Each robot has two 40 mm square servomotors set into the sides of its forearm, and each needs a mount that lets its belt be tensioned along the forearm; that makes 500 mounts a year. From the motor's axis, the forearm's flat face has M4 threads at (±12, ±29.5) mm, x along the belt, beside a window 48 mm high through which the motor hangs. The motor's flange lies level with that face and has a 30 mm pilot, 3 mm high, and four 4.5 mm holes on a 46 mm circle at 45°; its pulley, 42 mm across, begins 8.4 mm above the face. At rated torque, 0.32 N·m, the belt pulls with about 17 N.

A flat plate bridging the window is enough for a 17 N pull, so I laser-cut it from 5052 sheet and tap four holes.

It measures 44 × 69 mm, which lets it rest on the forearm above and below the 48 mm window. At 6 mm thick it takes the full 3 mm pilot, gives the M4 motor screws six millimetres of thread, and stays 2.4 mm below the pulley. The pilot's hole is 30.2 mm.

The four fixing holes are slots with 3 mm of travel along the belt. The motor slides until the belt is tight, and then the screws are locked. The plate is symmetrical, so one part serves both sides of the forearm.

The model, in build123d:

```python
"""Wrist motor plate."""

import math
from typing import NamedTuple
from build123d import *

DOWN = (0, 0, -1)
PITCH = {3: 0.5, 4: 0.7, 5: 0.8, 6: 1, 8: 1, 16: 1.5, 20: 1.5}  # M8 to M20 are the fine threads of fittings
CLEAR = {3: 3.4, 4: 4.5, 5: 5.5, 6: 6.6, 8: 9}
DRILL_POINT = 140
REAMED = 0.2


class Cut(NamedTuple):
    """Holes of one size: their mouths, the way out, and "bore", "seat" (a fit), "drill", "ream" or "tap"."""
    kind: str
    at: list
    way: tuple
    d: float
    depth: float
    lead: float = 0
    above: float = 0  # metal that stands over the mouth
    runout: float = 3  # pitches that a tap drill goes beyond the thread


def facing(at, way, turn=0):
    """The place whose z points along way."""
    return Plane(at, x_dir=(0, 1, 0) if way[0] else (1, 0, 0), z_dir=way).location * Rot(0, 0, turn)


def circle_of(at, way, pcd, count, start=0):
    """The points of a bolt circle."""
    return [tuple((facing(at, way, start + 360 * k / count) * Pos(pcd / 2, 0, 0)).position) for k in range(count)]


def turned(profile):
    """The solid of a closed (diameter, z) profile about z."""
    return Solid.revolve(Face(Wire.make_polygon([(d / 2, 0, z) for d, z in profile])), 360, Axis.Z)


def core_depth(cut):
    """A tap drill goes a few pitches beyond the thread."""
    return cut.depth + cut.runout * PITCH[cut.d]


def machine(*cuts):
    """Takes these holes out of the part that is being built."""
    for cut in cuts:
        d, depth, mouth = cut.d, cut.depth, cut.d + 2 * cut.lead
        profile = [(0, cut.above)] + [(mouth, cut.above)] * bool(cut.above) + [(mouth, 0)] + [(d, -cut.lead)] * bool(cut.lead) + [(d, -depth)]
        if cut.kind == "tap":
            d, depth = d - PITCH[cut.d], core_depth(cut)
        if cut.kind == "ream":
            d, depth = round(d - REAMED, 1), depth + 1
        profile += [(d, -cut.depth), (d, -depth)] * (d < cut.d)
        point = d / 2 / math.tan(math.radians(DRILL_POINT / 2)) if cut.kind in ("drill", "tap", "ream") else 0
        tool = turned(profile + [(0, -depth - point)])
        add([facing(at, cut.way) * tool for at in cut.at], mode=Mode.SUBTRACT)


class Motor(NamedTuple):
    """A servomotor with brake and encoder. Its flange seats on z = 0 and its shaft looks up."""
    side: float
    length: float
    flange: float
    pilot: float
    pcd: float
    screw: int
    shaft: float
    reach: float
    plug: float  # from the tail to the plug


WRIST_MOTOR = Motor(40, 98, 6, 30, 46, 4, 8, 18, 32)
LIGHT_PLATE = 6
WRIST_PLATE_SCREWS = [(i * 12, j * 29.5) for i in (1, -1) for j in (1, -1)]
SLIDE = 3  # a motor plate's travel, to tension the belt


def motor_threads(motor, thick, z=0, way=DOWN):
    return Cut("tap", circle_of((0, 0, z), way, motor.pcd, 4, 45), way, motor.screw, thick + 1)


def motor_plate(outline, thick, motor, slots, screw, slide_angle, *cuts):
    with BuildPart() as plate:
        with BuildSketch():
            add(outline)
            Circle(motor.pilot / 2 + 0.1, mode=Mode.SUBTRACT)
            with Locations(*slots):
                SlotCenterToCenter(SLIDE, CLEAR[screw], slide_angle, mode=Mode.SUBTRACT)
        extrude(amount=thick)
        machine(motor_threads(motor, thick), *cuts)
    return plate.part


with BuildSketch() as outline:
    RectangleRounded(WRIST_MOTOR.side + 4, 2 * WRIST_PLATE_SCREWS[0][1] + 10, 5)

result = motor_plate(outline.sketch, LIGHT_PLATE, WRIST_MOTOR, WRIST_PLATE_SCREWS, 4, 0)
```
